- Upright plate that carries the motor of a model paramotor between two side plates. All positions are from the shaft axis.
- Side plates: 2 mm thick, inner faces 25 mm to the left and right. Each has one upright slot, 30.3 x 2.3 mm, centred at axis height. An M3 screw through its centre reaches 5.2 mm past the inner face into a nut, 5.5 mm across flats and 2.4 mm thick, that this plate must hold. A 12 mm washer outside must bear on the side plate.
- Motor mounts vary: four M3 screws on a square, anywhere from 11 to 22 mm off the axis.
- Three leads, 3.2 mm thick, pass through in a bunch about 13 mm to the left or right of the axis.
- Thrust 10 N, torque 0.17 N m, up to 9,450 rpm.
- Smallest cutter 1.6 mm; 400 a year.

Motors of several sizes must fit, so the screws get four diagonal slots, 3.2 mm wide, with centres from 11 to 22.5 mm off the axis. Fixed holes would suit one mount only.

The leads may leave on either side, so there are two openings, 8 mm wide and 10 mm high. Each ends 1.6 mm short of the nut pocket, which leaves little room for a larger one.

These cuts leave 23 mm of the 42 mm height at the narrowest section. With the whole thrust at mid-span, 10 × 50 / 4 = 125 N mm gives 6 × 125 / (23 × 2²) = 8 MPa. Routed phenolic laminate, 2 mm thick, carries about 100.

One pair of tabs a side, 30 mm over both, resists the motor's torque and tilting better than a short pair, and needs only one screw. The tabs are 1.7 mm long, to keep them clear of the washer. A 9 mm hole lies on the axis.

The model, in CadQuery:

```python
"""Motor plate, drawn flat with the shaft axis at the origin: x points up, y toward a side plate."""

import cadquery as cq

SHEET = 2
GAP = 50
INNER = GAP / 2
RELIEF = 0.8  # the router's least inside radius
PLAY = 0.3  # of a tab in its slot
M3_CLEAR = 3.2
MOTOR_TAB_W = 30
TAB_L = SHEET - PLAY  # short of the outer face, so that the washer bears on the side plate
NUT_SEAT, NUT_POCKET_W, NUT_POCKET_L = 2, 5.7, 4.2  # for an ISO 4032 M3 nut and the tip of the tightened screw
MOTOR_PLATE_H = 42
MOTOR_SLOT_FROM, MOTOR_SLOT_TO = 11, 22.5  # radii, for the crosses of 28 to 35 mm motors
SHAFT_HOLE, WIRE_HOLE_Y, WIRE_HOLE_W, WIRE_HOLE_H = 9, 13.2, 8, 10
CORNER_R = 2

# a quarter of the outline, with its half of a tab
end, tab, r = MOTOR_PLATE_H / 2, MOTOR_TAB_W / 2, CORNER_R / 2
outline = (
    cq.Workplane("XY")
    .lineTo(end, 0)
    .lineTo(end, INNER - r)
    .tangentArcPoint((end - r, INNER), relative=False)
    .lineTo(tab + 2 * RELIEF, INNER)
    .threePointArc((tab + RELIEF, INNER - RELIEF), (tab, INNER))
    .lineTo(tab, INNER + TAB_L)
    .lineTo(0, INNER + TAB_L)
    .close()
    .extrude(SHEET)
    .mirror("YZ", union=True)
    .mirror("XZ", union=True)
)

# T-slot for a screw and its nut, from the nut's seat
w = NUT_POCKET_W / 2
t_slot = (
    cq.Workplane("XY", origin=(0, INNER - NUT_SEAT, 0))
    .moveTo(0, -NUT_POCKET_L)
    .lineTo(w - RELIEF, -NUT_POCKET_L)
    .tangentArcPoint((w, RELIEF - NUT_POCKET_L), relative=False)
    .lineTo(w, -2 * RELIEF)
    .threePointArc((w + RELIEF, -RELIEF), (w, 0))
    .lineTo(M3_CLEAR / 2, 0)
    .lineTo(M3_CLEAR / 2, NUT_SEAT + SHEET)
    .lineTo(0, NUT_SEAT + SHEET)
    .mirrorY()
    .extrude(SHEET)
)

wire_holes = (
    cq.Workplane("XY")
    .pushPoints([(0, -WIRE_HOLE_Y), (0, WIRE_HOLE_Y)])
    .rect(WIRE_HOLE_H, WIRE_HOLE_W)
    .extrude(SHEET)
    .edges("|Z")
    .fillet(CORNER_R)
)

motor_slots = (
    cq.Workplane("XY")
    .polarArray((MOTOR_SLOT_FROM + MOTOR_SLOT_TO) / 2, 45, 360, 4)
    .slot2D(MOTOR_SLOT_TO - MOTOR_SLOT_FROM + M3_CLEAR, M3_CLEAR)
    .extrude(SHEET)
)

shaft_hole = cq.Workplane("XY").circle(SHAFT_HOLE / 2).extrude(SHEET)

result = (
    outline
    .cut(t_slot)
    .cut(t_slot.mirror("XZ"))
    .cut(motor_slots)
    .cut(wire_holes)
    .cut(shaft_hole)
)
```
